- One axle on which both wheel rockers of a small factory vehicle swing, 2° each way.
- Datum: the vehicle's middle plane, distances along the axle.
- From −165 to 165 it lies in a reamed 25 mm bore through two chassis walls and the tube between them.
- Two M6 set screws in that tube press on it from above, at ±95.
- Each rocker hub runs on it in flanged bronze bushes of 25 bore, from 165.5 to 293.5.
- A 35 mm washer, 2 thick, keeps each hub on, held by an M8 x 16 screw.
- Load: 1.2 kN a side, acting 285 from the middle.
- It is pushed in from one side after the rockers are in place.
- Dry and dusty; 50 needed yearly.

The worst section is at the wall's outer face. There 1.2 kN on a 120 mm lever gives 144 N m, which is 94 MPa in a 25 mm bar. Floor joints can multiply that, so I use 42CrMo4 and not plain mild steel.

It has to slide through both hubs, both walls and the tube, so it is one plain diameter with no shoulder: bright bar ground to 24.96, with a 1 mm chamfer at each end to lead it in. Grinding also gives the bushes a smooth track. The set screws bear on the plain surface.

The length is 587.4 mm. Each end stands 0.2 beyond the outer bush flange, so the washer tightens against the shaft and the rocker stays free to swing. The M8 threads are 17 deep, and the screw enters 14 of that after the washer.

The model, in build123d:

```python
"""Pivot shaft."""

import math
from collections import namedtuple
from functools import cache
from build123d import *

PIVOT_D = 25
ROCKER_HUB_Y = (167, 292)
BUSH_FLANGE_T = 1.5
PIVOT_HALF = ROCKER_HUB_Y[1] + BUSH_FLANGE_T + 0.2
FIT = 0.04
Z = Vector(0, 0, 1)
BOTH = (-1, 1)


def frame(origin, z=Z, x=None):
    return Plane(origin=origin, z_dir=z, x_dir=x).location


FINE = {10: 1, 12: 1}
PITCH = {2.5: 0.45, 3: 0.5, 4: 0.7, 5: 0.8, 6: 1, 8: 1.25, **FINE}
Bore = namedtuple("Bore", "at along d depth tap thread sink ream", defaults=(0, 0, 0, False))


def tapped(at, along, m, thread):
    """A thread of that length, drilled three pitches deeper."""
    return Bore(Vector(at), Vector(along), round(m - PITCH[m], 2), thread + 3 * PITCH[m], m, thread)


def outline(corners):
    """A face in XY through corners (x, y) or (x, y, radius)."""
    points, runs = [Vector(c[0], c[1]) for c in corners], []
    for k, (p, corner) in enumerate(zip(points, corners)):
        back, on = (points[k - 1] - p).normalized(), (points[(k + 1) % len(points)] - p).normalized()
        r, half = corner[2] if len(corner) > 2 else 0, math.radians(back.get_angle(on)) / 2
        runs.append((p + back * (r / math.tan(half)), p + (back + on).normalized() * (r / math.sin(half) - r), p + on * (r / math.tan(half))) if r else (p,))
    edges = []
    for run, following in zip(runs, runs[1:] + runs[:1]):
        if len(run) == 3:
            edges.append(Edge.make_three_point_arc(*run))
        if (following[0] - run[-1]).length > 1e-6:
            edges.append(Edge.make_line(run[-1], following[0]))
    face = Face(Wire(edges))
    return face if face.normal_at().Z > 0 else -face


def broken(profile):
    """A turned profile (r, z) or (r, z, chamfer) as plain points."""
    out = []
    for k, corner in enumerate(profile):
        p = Vector(*corner[:2])
        ends = [p + (Vector(*profile[n][:2]) - p).normalized() * corner[2] for n in (k - 1, (k + 1) % len(profile))] if len(corner) > 2 else [p]
        out += [(round(q.X, 3), round(q.Y, 3)) for q in ends]
    return out


def turn(profile, mode=Mode.ADD):
    revolve(Plane.XZ * outline(broken(profile)), Axis.Z, mode=mode)


@cache
def cutter(d, depth, tap, thread, sink):
    r, mouth = d / 2, (tap or d) / 2
    top = [(0, -0.5), (sink / 2 + 0.5, -0.5), (mouth, sink / 2 - mouth)] if sink else [(0, -0.5), (mouth, -0.5)]
    return Solid.revolve(Plane.XZ * outline(top + ([(mouth, thread), (r, thread)] if tap else []) + [(r, depth), (0, depth + 0.3 * d)]), 360, Axis.Z)


def drill(bores):
    add([frame(b.at, b.along) * cutter(b.d, b.depth, b.tap, b.thread, b.sink) for b in bores], mode=Mode.SUBTRACT)


PIVOT_PROFILE = [(0, -PIVOT_HALF), ((PIVOT_D - FIT) / 2, -PIVOT_HALF, 1), ((PIVOT_D - FIT) / 2, PIVOT_HALF, 1), (0, PIVOT_HALF)]
PIVOT_HOLES = [tapped(Z * s * PIVOT_HALF, -Z * s, 8, 17) for s in BOTH]
profile = PIVOT_PROFILE
bores = PIVOT_HOLES

with BuildPart() as piece:
    turn(profile)
    if bores:
        drill(bores)

result = piece.part
```
